This post holds the pin on which a wheel rocker of a 190 kg delivery robot swings. It stands between two flat plates, 191 mm apart. Datum: the pin's axis, level and 60 mm above the lower plate.

The pin's seat is 19.97 mm across and 24 mm long. An M6 screw with a 28 mm washer on the far side draws the pin's shoulder against the post. Both plates are 6 mm thick and have holes for M6 × 20 screws 26 mm either side of the axis, measured along the plate and square to the pin. The lower plate also has holes for 6 × 16 mm dowels at 13 mm either side.

The rocker pushes up with 750 N, and 1,500 N at a sill, 24 mm out from the post's face. The pin must stay square to the post. Indoors, wiped floors. 240 a year.

The load sits beside the post, so it tries to tip it: 1,500 × (24 + 12.5) = 55 N m about its middle. Spread over 191 mm, that is about 290 N sideways at each plate, which screws and dowels hold easily.

I mill a plain block of 6061-T6, 25 × 70 × 191 mm. At 25 mm thick it is 1 mm longer than the pin's seat, so the washer clamps the post and not the pin's end. Beside the 20 mm bore, 50 mm of width remain: 55,000 / 5,208 = 11 MPa.

Both ends and the bore are cut in one set-up, which keeps the pin parallel to the plates. The M6 threads are 17 mm deep, for screws that reach 14 mm in. Two dowel holes, 11 mm deep, in the lower end fix the direction of the pin. The post is anodised.

The part in CadQuery (millimetres):

```python
"""Pivot post. z = 0 is its lower end, on the lower plate; the pin's axis lies along x at z = 60. BASE_Z, DECK_Z and PIVOT_Z are heights above the floor."""

import cadquery as cq

WALL = 3
DECK_TOP = 240
PLATE, BASE_Z, DECK_Z = 6, 40, DECK_TOP - WALL  # thickness and top faces of the two plates
DECK_Z0 = DECK_Z - PLATE
POST_THREAD = 17
POST_DRILL = 22
LEAD_IN = 0.5
PIVOT_Z = 100
PIN_SEAT = 20
PIVOT_POST, PIVOT_SCREW_Y, DOWEL_Y, DOWEL_D, DOWEL_L = (25, 70), 26, 13, 6, 16
SIDES = (1, -1)
DOWEL_DEPTH = DOWEL_L - PLATE + 1
POST_L = DECK_Z0 - BASE_Z

PIVOT_POST_THREADS = [(0, way * PIVOT_SCREW_Y) for way in SIDES]
PIVOT_POST_DOWELS = [(0, way * DOWEL_Y) for way in SIDES]

post = (
    cq.Workplane("XY")
    .box(*PIVOT_POST, POST_L, centered=(True, True, False))
    .faces(">X")
    .workplane(origin=(0, 0, PIVOT_Z - BASE_Z))
    .hole(PIN_SEAT)  # H7
    .faces("<X or >X")
    .edges("%CIRCLE")
    .chamfer(LEAD_IN)
)
for end in (">Z", "<Z"):
    post = (
        post.faces(end)
        .workplane(origin=(0, 0, 0))
        .pushPoints(PIVOT_POST_THREADS)
        .hole(6, POST_THREAD)
        .faces(end)
        .workplane(origin=(0, 0, 0))
        .pushPoints(PIVOT_POST_THREADS)
        .hole(5, POST_DRILL)
    )
post = (
    post.faces("<Z")
    .workplane(origin=(0, 0, 0))
    .pushPoints(PIVOT_POST_DOWELS)
    .hole(DOWEL_D, DOWEL_DEPTH)  # H7
)

result = post
```
